- Holds a film collar and two film guides behind a bag former's tube, and comes off with them for washing.
- Datum: tube axis.
- Collar: 15 × 4 bar. Its outer face has back corners of radius 38.5, centred 17 each side and 3 behind the axis. It ends 28 each side, 40 behind.
- Guides: 3 thick, from 38 to 60 behind, in a V. At this plate's top face their outer faces are 52 apart.
- Above: a flat base plate from 64 behind, with M6 threads 30 each side and 5 mm dowels 43 each side, all 76 behind.
- To the rear, a bracket can come as near as 90 behind.
- The collar must be centred on the tube after welding, by up to 2 each way, and return to the same place after washing.
- Load: 150 N down on the collar's front, 39.5 ahead of the axis.
- 500 a year.

Welding moves the collar, so it needs sideways and fore-and-aft adjustment but no height or tilt. A flat plate clamped under a flat seat does that: 6 mm stainless 304, laser cut, with no bends.

Its front edge is cut to the collar's outer line and saddles both back corners. A window 52 wide, ending 62 behind the axis, takes the guides, which are welded to its sides.

Holes of 10 round the M6 screws give 2 each way; thick washers must bridge them. The dowel holes are finished once the collar is centred, then eased to 5.03 so the plate slides off its pins and returns to the same place.

The plate ends 87 behind the axis, 11 beyond the screws. Under the hand load it pivots there, so the screws share 150 × 126.5 / 11 = 1,725 N. That is 863 N each, well within an M6 screw's clamping force.

CAD program (CadQuery, mm):

```python
"""Collar plate. Saddles the collar's back corners, and carries the guides in its window."""

from math import cos, radians, sin, tan
import cadquery as cq

SHEET = 3
STRAP = 4
PLATE = 6
WAIST = (100, 36, 36, 19, 33)  # front corners no tighter than the brake can step them
COLLAR_Z = 310
COLLAR_HEIGHT = 15
FILM_GAP = 1.5  # set on shims after all welding
COLLAR_WRAP = 65  # of each back corner; the back stays open between the guides
COLLAR_END = 6  # straight
GUIDE_Z = 230
GUIDE_LEAN = 13
GUIDE_BACK_Y = 60
FIN_SLOT = 3
PLATE_WIDTH = 100
CORNER_RADIUS = 6
SEAT_Z = COLLAR_Z + COLLAR_HEIGHT - STRAP / 2  # the base plate's underside
COLLAR_PLATE_YS = (24, 87)
WINDOW_Y = GUIDE_BACK_Y + 2
COLLAR_SCREWS = [(side * 30, 76) for side in (1, -1)]
COLLAR_HOLE = 10  # round M6: the collar shifts 2 each way, sideways as well as fore and aft
DOWELS = [(side * 43, 76) for side in (1, -1)]  # reamed through both plates once the film gap is even
DOWEL_PLAY = 0.03  # on the hole in the collar plate, which comes off for washing
DOWEL = (5, 12)


def collar_line(gap):
    """Half the collar's course in plan, at this distance from the tube, closed along the middle."""
    width, front, back, front_radius, back_radius = WAIST

    def on_corner(x, y, radius, angle):
        return x + radius * cos(radians(angle)), y + radius * sin(radians(angle))

    face_corner = (width / 2 - front_radius, front_radius - front, front_radius + gap)
    back_corner = (width / 2 - back_radius, back - back_radius, back_radius + gap)
    return (
        cq.Workplane("XY")
        .moveTo(0, -front - gap)
        .lineTo(width / 2 - front_radius, -front - gap)
        .threePointArc(on_corner(*face_corner, -45), on_corner(*face_corner, 0))
        .lineTo(width / 2 + gap, back - back_radius)
        .threePointArc(on_corner(*back_corner, COLLAR_WRAP / 2), on_corner(*back_corner, COLLAR_WRAP))
        .polarLine(COLLAR_END, 90 + COLLAR_WRAP)
        .hLineTo(0)
        .close()
    )


lean = radians(GUIDE_LEAN)
outside = collar_line(FILM_GAP + STRAP).extrude(PLATE).mirror("YZ", union=True)
window = FIN_SLOT + 2 * (SEAT_Z - GUIDE_Z) * tan(lean) + 2 * SHEET / cos(lean)
opening = (
    cq.Workplane("XY")
    .box(window, WINDOW_Y, PLATE, centered=(True, False, False))
    .edges("|Z and >Y")
    .fillet(WINDOW_Y - GUIDE_BACK_Y)
)
plate = (
    cq.Workplane("XY", origin=(0, COLLAR_PLATE_YS[0], 0))
    .box(PLATE_WIDTH, COLLAR_PLATE_YS[1] - COLLAR_PLATE_YS[0], PLATE, centered=(True, False, False))
    .edges("|Z and >Y")
    .fillet(CORNER_RADIUS)
    .cut(outside)
    .cut(opening)
    .faces(">Z")
    .workplane(origin=(0, 0, PLATE))
    .pushPoints(COLLAR_SCREWS)
    .hole(COLLAR_HOLE)
    .pushPoints(DOWELS)
    .hole(DOWEL[0] + DOWEL_PLAY)
)

result = plate
```
